Needed: the body of a small robot's forearm, which holds a flat plastic blade to the elbow's yoke. The robot pushes itself up on the blade and gets knocked on it. Origin at the elbow axis, which runs along x; z up; mm.

- Yoke: a 2 mm web with its underside at z = −26. Thread-forming 2.9 mm screws, 9.5 long, come down through it at x = ±8, y = 0.
- Blade: 5 thick, its inner face at x = 16, with its tip at about z = −142. Its four 2.9 mm screws, 13 long, pass at y = ±9, z = −39 and −67.
- The blade is at least 32 wide where it lies on this part.
- The yoke's cheeks reach x = ±21; don't stand out beyond them.
- Loads at the tip: 15 N upward, 10 N along x.
- Ten a year; one part should serve both arms.

Two sets of screws at right angles, and little weight: that suits a hollow box, powder-printed in PA12. It measures 33 × 28 × 46 mm and is open toward the blade, which closes it. Powder leaves the same way.

The top is 9 mm solid, since the yoke's screws take the worst of it. A 10 N knock makes 10 × 116 = 1,160 N mm there; over 16 mm between the screws that is 73 N. Each has 7.5 mm of thread in the nylon, about 68 mm², so it shears with some 1.1 MPa.

Four 9 mm bosses stand behind the blade's holes and run into the walls. Their rows are 28 mm apart, and the knock loads the lower one with 10 × 103 / 28 = 37 N, shared by two screws. All pilots are 2.2 mm.

The other walls are 2 mm. The block is symmetrical front to back, so turned half round it fits the other arm.

The model, in CadQuery:

```python
"""Forearm block. Hollow toward the blade, which closes it."""

import cadquery as cq

THICK = 2
LARGE_PILOT = 2.2
HORN_FACE = 19
FORK = HORN_FACE  # half the width between the cheeks
ELBOW_DEPTH = 26
FOREARM_IN, FOREARM_W, FOREARM_END, FOREARM_WALL, FOREARM_TOP, FOREARM_SCREW_X = -17, 28, -72, 2, 9, 8
BLADE_T = 5
BLADE_SCREWS = [(y, z) for y in (-9, 9) for z in (-39, -67)]


def at_x(x):
    """The plane across the robot at x; a sketch on it reads (y, z)."""
    return cq.Workplane("YZ", origin=(x, 0, 0))


def at_z(z):
    return cq.Workplane("XY", origin=(0, 0, z))


def panel(plane, x0, x1, y0, y1):
    return plane.moveTo((x0 + x1) / 2, (y0 + y1) / 2).rect(x1 - x0, y1 - y0)


FOREARM_SCREWS = [(-FOREARM_SCREW_X, 0), (FOREARM_SCREW_X, 0)]

outer, half, top, wall = FORK + THICK - BLADE_T, FOREARM_W / 2, -ELBOW_DEPTH, FOREARM_WALL

block = (
    panel(at_x(outer), -half, half, FOREARM_END, top)
    .extrude(FOREARM_IN - outer)
    .edges("|X and >Z")
    .fillet(1)
    .edges("|X and <Z")
    .fillet(3)
    .faces("<X")
    .edges()
    .fillet(0.8)
)

depth = FOREARM_IN + wall - outer
posts = at_x(outer).pushPoints(BLADE_SCREWS).circle(9 / 2).extrude(depth)
hollow = (
    panel(at_x(outer), wall - half, half - wall, FOREARM_END + wall, top - FOREARM_TOP)
    .extrude(depth)
    .cut(posts)
)
blade_pilots = at_x(outer).pushPoints(BLADE_SCREWS).circle(LARGE_PILOT / 2).extrude(-9)
forearm_pilots = at_z(top).pushPoints(FOREARM_SCREWS).circle(LARGE_PILOT / 2).extrude(-FOREARM_TOP)

result = block.cut(hollow).cut(blade_pilots).cut(forearm_pilots)
```
